Four fingers squeeze this lever against the handle of an air tool to open its valve. Everything is measured from the axis of its pivot, a 4 mm pin through a lug 15 mm wide at the handle's foot.

The handle's front face is 28 mm wide and slightly crowned: it lies 4.5 mm in front of the pin at its middle, and 3.8 mm at 8 mm to either side. The valve's stem, with a round end of about 3.5 mm radius, comes out of it 28 mm up the handle. Shut, it stands 17 mm in front of the pin, and it has to be pushed in by 7 to 8 mm, no further. It resists with up to 60 N.

The foot's end face is 4.5 mm below the pin. Beside the lug it is solid only from 7 mm behind the pin. These hollows curve up the handle and run out at its front face about 22 mm above the pin. Released, the lever must stay clear of the stem by about 0.5 mm and not swing away.

It must bear a 150 N grip, and sweat and rain. 4,000 a year.

A hard grip must end on the handle, not on the valve. So the lever is a channel whose flanges land on the handle's front face near the tip, after the stem has gone in 7.4 mm. Landed, it is a beam on pin and handle, 78 mm apart: 150 N in the middle gives 150 x 78 / 4 / 43 mm3 = 68 MPa, well below the 230 MPa at which 304 stainless yields.

It is laser-cut from 2 mm sheet, bent with a 2 mm inside radius and polished. The channel is 16 mm wide inside, which clears the lug by 0.5 mm a side. Its tip is 88 mm from the pin, so it has room for four fingers, and needs only about a third of the stem's force at its tip.

The ears carry 4.3 mm holes for the pin. They end in heels that hook under the foot and stop the released lever at 14.6 degrees. The heels are small, and would yield if the lever were prised outward.

CAD program (FreeCAD, mm):

```python
"""Lever. x runs along it from the pivot toward the heels, y from the web's outer face toward the handle; the pivot is at y = PIVOT_H."""

import math

import FreeCAD as App
import Part
from FreeCAD import Vector

PIVOT_H = 12
PIVOT_HOLE_D = 4.3
LEVER_T, LEVER_W, LEVER_BEND_R, LEVER_L, FLANGE_H, LEVER_TIP_L = 2, 20, 2, 88, 7, 11
EAR = [(-15.5, FLANGE_H, 10), (-2, 16, 5), (6.1, 16.8, 0.8), (6.8, 19.7, 0.8), (10, 19.2, 0.8), (10, 13.4, 1), (5, 9.2, 8), (1, 4.5, 0)]  # x, y, radius

half, low = (LEVER_W - LEVER_T) / 2, LEVER_T / 2

# the bend's radius at the middle of the sheet, and its axis
mid_r = LEVER_BEND_R + low
bend_y, bend_z = low + mid_r, half - mid_r

# the tip's arc is tangent to the flange and meets the middle of the floor at the end
tip_rise = FLANGE_H - low
tip_r = (LEVER_TIP_L**2 + tip_rise**2) / (2 * tip_rise)


def tip_x(y):
    """x of the tapered tip at height y."""
    return LEVER_TIP_L - LEVER_L - math.sqrt(tip_r**2 - (y - FLANGE_H + tip_r) ** 2)


def lever_side(z):
    """The lever's wall seen from the side, above the bend: tapered tip, low flange, ear and heel."""
    points = [Vector(EAR[-1][0], bend_y, z)]
    points += [Vector(x, y, z) for x, y, _ in reversed(EAR)]
    points.append(Vector(LEVER_TIP_L - LEVER_L, FLANGE_H, z))
    tip_end = Vector(tip_x(bend_y), bend_y, z)
    tip_mid_y = (FLANGE_H + bend_y) / 2
    edges = [Part.LineSegment(a, b).toShape() for a, b in zip(points, points[1:])]
    edges.append(Part.Arc(points[-1], Vector(tip_x(tip_mid_y), tip_mid_y, z), tip_end).toShape())
    edges.append(Part.LineSegment(tip_end, points[0]).toShape())
    return Part.Face(Part.Wire(edges))


def tip_curve(radius):
    """The end of the bend at a radius; x stays the same through the sheet's thickness."""
    angles = range(-10, 101, 5)
    points = []
    for angle in angles:
        c, s = math.cos(math.radians(angle)), math.sin(math.radians(angle))
        points.append(Vector(tip_x(bend_y - mid_r * c), bend_y - radius * c, bend_z + radius * s))
    curve = Part.BSplineCurve()
    curve.interpolate(Points=points, Parameters=[float(angle) for angle in angles])
    return curve.toShape()


heel_x = EAR[-1][0]
floor = Part.makeBox(LEVER_L + heel_x, LEVER_T, 2 * bend_z, Vector(-LEVER_L, 0, -bend_z))

wall = lever_side(half - low).extrude(Vector(0, 0, LEVER_T))
for x, y, radius in EAR[:-1]:
    corner = Vector(x, y, half)
    edge = min(wall.Edges, key=lambda e: e.CenterOfMass.distanceToPoint(corner))
    wall = wall.makeFillet(radius, [edge])

# the bend starts 1 mm past the tip and is trimmed square to the sheet
bend = Part.makePlane(LEVER_L + heel_x + 1, LEVER_T, Vector(-LEVER_L - 1, 0, bend_z))
bend = bend.revolve(Vector(0, bend_y, bend_z), Vector(-1, 0, 0), 90)
inner, middle, outer = [tip_curve(r) for r in (mid_r - LEVER_T, mid_r, mid_r + LEVER_T)]
trims = [
    Part.makeRuledSurface(a, b).extrude(Vector(-LEVER_TIP_L, 0, 0))
    for a, b in ((inner, middle), (middle, outer))
]
bend = bend.cut(trims)

sheets = [wall, bend]
sheets += [sheet.mirror(Vector(0, 0, 0), Vector(0, 0, 1)) for sheet in sheets]

lever = floor.multiFuse(sheets).removeSplitter()
pivot = Part.makeCylinder(PIVOT_HOLE_D / 2, 2 * LEVER_W, Vector(0, PIVOT_H, -LEVER_W))

result = lever.cut(pivot)
Part.show(result)
```
